A carbon propeller hub, 70 mm across, would be bruised by bare screw heads, so this plate spreads their load over it. From the propeller's axis, six M6 socket screws with 10 mm heads stand on a 50 mm circle, and an 11.95 mm locating pin rises through the middle to 5 mm above the hub. The joint holds 686 N of lift and passes 51.2 N m by friction, outdoors, and every gram turns with the propeller; 500 a year.

The plate needs stiffness at low mass, so it is 7075-T6, turned on the bar, drilled and anodised.

It is 64 across, which supports the whole of each screw head with 1.5 mm of flat face to spare and stays inside the hub. At 5 thick it ends level with the locating pin, which centres it by a 12 mm hole and so keeps the rotor in balance.

To pass 51.2 N m by friction at 0.15, the joint needs 51.2 / 0.025 / 0.15 = 13.7 kN, or 2.3 kN a screw. Lift adds 686 / 6 = 114 N to each. The clamp force therefore decides the plate, and the lift hardly counts.

The screw holes are 6.6. Between them six 10 mm windows on a 36 mm circle save about 6.6 g. They keep 3 mm from the screw heads, so the metal under each head stays whole. Chamfers of 0.5 on the rim and the bore protect the carbon. The screw holes and windows would press sharp edges into it, so all twelve have a 0.3 chamfer on the hub's side.

CAD program (OpenSCAD, mm):

```openscad
// Propeller plate, drawn about the propeller's axis Z.
//
// z = 0 is the motor's mounting face, 91 below the top of the hub, and z rises from the hub toward the screw heads.

$fn = 96;

MOTOR_L = 66;
EDGE = 0.3;
LEAD_IN = 0.5;
CLEARANCE = 6.6;  // M6, ISO 273 medium
PROP_SCREWS = 6;
PROP_PCD = 50;
PROP_SEAT_D = 64;
PIN_HOLE = 12;
PROP_HUB_H = 25;
PLATE_T = 5;
PLATE_WINDOW_D = 10;
PLATE_WINDOW_PCD = 36;
PLATE_Z = MOTOR_L + PROP_HUB_H;
PLATE_TOP = PLATE_Z + PLATE_T;

eps = 0.01;

module ring(bore, d, start, end, edge = EDGE) {
    rotate_extrude($fn = 192)
        polygon([
            [bore / 2 + edge, start],
            [d / 2 - edge, start],
            [d / 2, start + edge],
            [d / 2, end - edge],
            [d / 2 - edge, end],
            [bore / 2 + edge, end],
            [bore / 2, end - edge],
            [bore / 2, start + edge]
        ]);
}

// Through hole with a chamfer on the hub's side
module hole(d) {
    translate([0, 0, PLATE_Z - eps]) {
        cylinder(d = d, h = PLATE_T + 2 * eps);
        cylinder(r1 = d / 2 + EDGE + eps, r2 = d / 2, h = EDGE + eps);
    }
}

module polar(pcd, count, start = 0) {
    for (i = [0 : count - 1])
        rotate([0, 0, start + i * 360 / count])
            translate([pcd / 2, 0, 0])
                children();
}

module plate() {
    difference() {
        ring(PIN_HOLE, PROP_SEAT_D, PLATE_Z, PLATE_TOP, LEAD_IN);
        polar(PROP_PCD, PROP_SCREWS)
            hole(CLEARANCE);
        polar(PLATE_WINDOW_PCD, PROP_SCREWS, 180 / PROP_SCREWS)
            hole(PLATE_WINDOW_D);
    }
}

plate();
```
